Two parallel shafts under a trolley each carry swinging arms with wheels. Only one shaft has a hand lever; this part makes the other follow.

**Requirements**
- Join two pins, one on each shaft's arm, 322.5 mm apart, the same as the shafts.
- Each pin is a sleeve 12.7 mm outside and 5.5 mm long, clamped between the arm and a washer of 16 mm outside. The part must turn freely on it.
- The arms are 130 mm long and swing through 60°, from 21° to 81° below level.
- Shaft hangers lie in the same plane and reach 24 mm below the shafts' centres.
- Load: 650 N of push along the part when the wheels take the trolley's weight.
- Splashed with spray; no greasing.
- 60 needed a year.

A push of 650 N over 322.5 mm makes this a strut, so buckling sets the thickness rather than plain stress. A flat bar 26 mm wide and 4.76 mm thick buckles at π² × 210,000 × 234 / 322.5² = 4.7 kN, seven times the load. In 3 mm plate the margin would drop below two. At the eyes, 12.8 × 4.76 mm of steel sees only 11 MPa, so S235 is enough.

The 4.76 mm plate also leaves 0.7 mm of side play on the 5.5 mm sleeves, so tightening the bolts can't pinch it. The holes are 13.2 mm: free on the sleeve, yet small enough for the 16 mm washer to hold the bar on.

With the wheels up the pins lie 46.6 mm below the shafts. The eyes' 13 mm radius then passes 9.6 mm under the hangers. The bar is laser-cut and powder-coated.

The model, in CadQuery:

```python
"""Tie bar."""

import cadquery as cq

PLATE = 4.76
SLEEVE = 12.7
LIFT_Y = (-110, 212.5)

r = 13
length = LIFT_Y[1] - LIFT_Y[0]
hole = SLEEVE + 0.5
t = PLATE

result = (
    cq.Workplane("XY")
    .center(length / 2, 0)
    .slot2D(length + 2 * r, 2 * r)
    .extrude(t)
    .pushPoints([(-length / 2, 0), (length / 2, 0)])
    .circle(hole / 2)
    .cutThruAll()
)
```
